- Datum: pivot axis; x forward, z up, deck raised.
- One of four cranks that raise and lower a mower's cutting deck. A horizontal tie rod turns it through 43 degrees.
- Pivot: a steel hub, 40 mm outside, fixed in this part.
- Deck pin: 10 mm, at 150 mm radius, (−143.4, −43.9). The deck's lug is alongside, 3 mm away.
- Tie rod pin: 10 mm, at (19, 80), in a clevis with a 10 mm gap.
- Load: the deck weighs 60 kg, a quarter on each crank. On a 45-degree bank it pushes sideways with 416 N, which two cranks take: 208 N each at the deck pin. Allow three times that for bumps.
- Grass, water and vibration. 1,000 a year.

Lifting loads act in the plane of the crank, where a plate is strong. The sideways push on a bank decides the thickness. Near the hub, 120 mm from the deck pin, the arm is about 54 mm wide. At 8 mm thick it sees 208 × 120 ÷ (54 × 8² ÷ 6) = 43 MPa, or about 130 with bumps. A 4 mm plate would see four times that and yield. The clevis allows no more than 10 mm, so 8 mm leaves 1 mm on each side.

The shape is two tapered arms laser-cut in one piece of S235. They run from a 30 mm radius round the pivot to 16 mm round the deck pin and 17 mm round the rod pin. The pivot hole is 40.3 mm, so the hub slips in and is welded. The pin holes are 10.3 mm.

CAD program (CadQuery, mm):

```python
"""Rear crank, drawn flat about the pivot axis: x is forward, and y here is the brief's z, up."""

from math import acos, atan2, cos, degrees, dist, radians, sin
import cadquery as cq

THICK = 8
ARM, ARM_ANGLE = 150, 197
TIE_PIN = (19, 80)
CRANK_HUB_D = 40
PIN_HOLE = 10.3


def polar(r, angle, about=(0, 0)):
    return about[0] + r * cos(radians(angle)), about[1] + r * sin(radians(angle))


def heading(a, b):
    return degrees(atan2(b[1] - a[1], b[0] - a[0]))


DECK_PIN = polar(ARM, ARM_ANGLE)


def wrap(a, b):
    """The plate inside a band drawn round two circles (x, y, r), about its middle plane."""
    way = heading(a, b)
    spread = degrees(acos((a[2] - b[2]) / dist(a[:2], b[:2])))
    return (
        cq.Workplane("XY")
        .moveTo(*polar(a[2], way + spread, a))
        .threePointArc(polar(a[2], way + 180, a), polar(a[2], way - spread, a))
        .lineTo(*polar(b[2], way - spread, b))
        .threePointArc(polar(b[2], way, b), polar(b[2], way + spread, b))
        .close()
        .extrude(THICK / 2, both=True)
    )


pivot = (0, 0, 30)

result = (
    wrap(pivot, (*DECK_PIN, 16))
    .union(wrap(pivot, (*TIE_PIN, 17)))
    .faces(">Z")
    .workplane(origin=(0, 0, 0))
    .hole(CRANK_HUB_D + 0.3)
    .pushPoints([DECK_PIN, TIE_PIN])
    .hole(PIN_HOLE)
)
```
